Marshals look through this lid to see a power lamp inside a combat robot, and reach two switches through it with a 6 mm hexagon key. It covers a frame 610 × 670 mm, lies on its edges and on cross members that leave spans of up to 226 mm, and is held under an aluminium rim by M5 screws, in a hall at 0 to 40 °C with flying debris. From the middle of the front edge (x right, y back) the screws are at x ±282.5, y 22.5, 180, 266, 396, 520, 647.5 and at x 0 and ±142, y 22.5 and 647.5; a 5 mm pin stands up at (216, 12), one switch is at (156, 450), and the other, at x 135, moves with its motor from y 229.6 to 244.6. One lid is needed, in a space 8 mm high.

The lid must be clear and must not shatter, so it is polycarbonate; acrylic is as clear but cracks under a blow. I use the full 8 mm of height and rout it from flat sheet, which needs no tooling.

Polycarbonate grows more with heat than the aluminium frame. From the middle to a corner screw is about 420 mm, and over 40 °C the difference is 420 × (65 − 23) × 10⁻⁶ × 40 = 0.7 mm. The screw holes are 8 mm for M5, which gives 1.5 mm all round, so the screws don't load the sheet.

The pin has only one hole, on one side, so the lid can't be fitted turned round and the key holes always meet their switches. The fixed switch has a 14 mm hole. The moving one has a slot 10 mm wide and 25 mm long, which follows the switch through its 15 mm of travel.

CAD program (CadQuery, mm):

```python
"""Lid."""

import math
import cadquery as cq

WIDTH = 610
LENGTH = 670
RIM_W = 45
LID_T = 8
RIM_SCREW_IN = RIM_W / 2
RIM_SCREW_X = (-142, 0, 142)
RIM_SCREW_Y = (RIM_SCREW_IN, 180, 266, 396, 520, LENGTH - RIM_SCREW_IN)
SIDE_SCREW_X = WIDTH / 2 - RIM_SCREW_IN
LID_HOLE = 8
KEY_HOLE = 14
KEY_SLOT = 10
RAIL_X = 210
RAIL_T = 12
RAIL_MID = RAIL_X + RAIL_T / 2
LID_PIN = (RAIL_MID, 12)
CHAIN_08B = dict(pitch=12.7, roller=8.51, inner=7.75, over=11.3, pin=4.45, pin_l=17, high=11.81, waist=9.4, plate=1.55, tooth=7.2)


def pitch_radius(chain, teeth):
    return chain["pitch"] / 2 / math.sin(math.pi / teeth)


def chain_reach(chain, n1, n2, links, rise):
    """How far apart along y two sprockets stand, whose heights differ by rise."""
    r1, r2, c = pitch_radius(chain, n1), pitch_radius(chain, n2), links * chain["pitch"] / 2
    for _ in range(40):
        a = math.asin((r1 - r2) / c)
        c = (links - n1 * (0.5 + a / math.pi) - n2 * (0.5 - a / math.pi)) * chain["pitch"] / 2 / math.cos(a)
    return math.sqrt(c * c - rise * rise)


ROTOR = (-167, 125)
MOTOR_Z = 90
ROTOR_TEETH = 30
MOTOR_TEETH = 15
WEAPON_LINKS = 86
WEAPON_MOTOR = (ROTOR[0] + chain_reach(CHAIN_08B, ROTOR_TEETH, MOTOR_TEETH, WEAPON_LINKS, ROTOR[1] - MOTOR_Z), MOTOR_Z)
SLED_SLACKEN = 2
SLED_TIGHTEN = 13
MASTER = (156, 450)
ISOLATOR = (135, WEAPON_MOTOR[0] - 2)

RIM_SCREWS = [(s * SIDE_SCREW_X, y) for s in (-1, 1) for y in RIM_SCREW_Y] + [(x, y) for y in (RIM_SCREW_IN, LENGTH - RIM_SCREW_IN) for x in RIM_SCREW_X]


def plan():
    return cq.Workplane("XY").box(WIDTH, LENGTH, LID_T, centered=(True, False, False)).edges("|Z").fillet(3)


def key_slot():
    """The weapon switch moves with the motor plate."""
    return (
        cq.Workplane("XY")
        .center(ISOLATOR[0], ISOLATOR[1] + (SLED_TIGHTEN - SLED_SLACKEN) / 2)
        .slot2D(SLED_TIGHTEN + SLED_SLACKEN + KEY_SLOT, KEY_SLOT, 90)
        .extrude(LID_T)
    )


lid = (
    plan()
    .faces(">Z")
    .workplane(origin=(0, 0, 0))
    .pushPoints(RIM_SCREWS + [LID_PIN])
    .hole(LID_HOLE)  # wide, so that the lid can grow with heat
    .pushPoints([MASTER])
    .hole(KEY_HOLE)  # for the switches' hexagon key
    .cut(key_slot())
)

result = lid
```
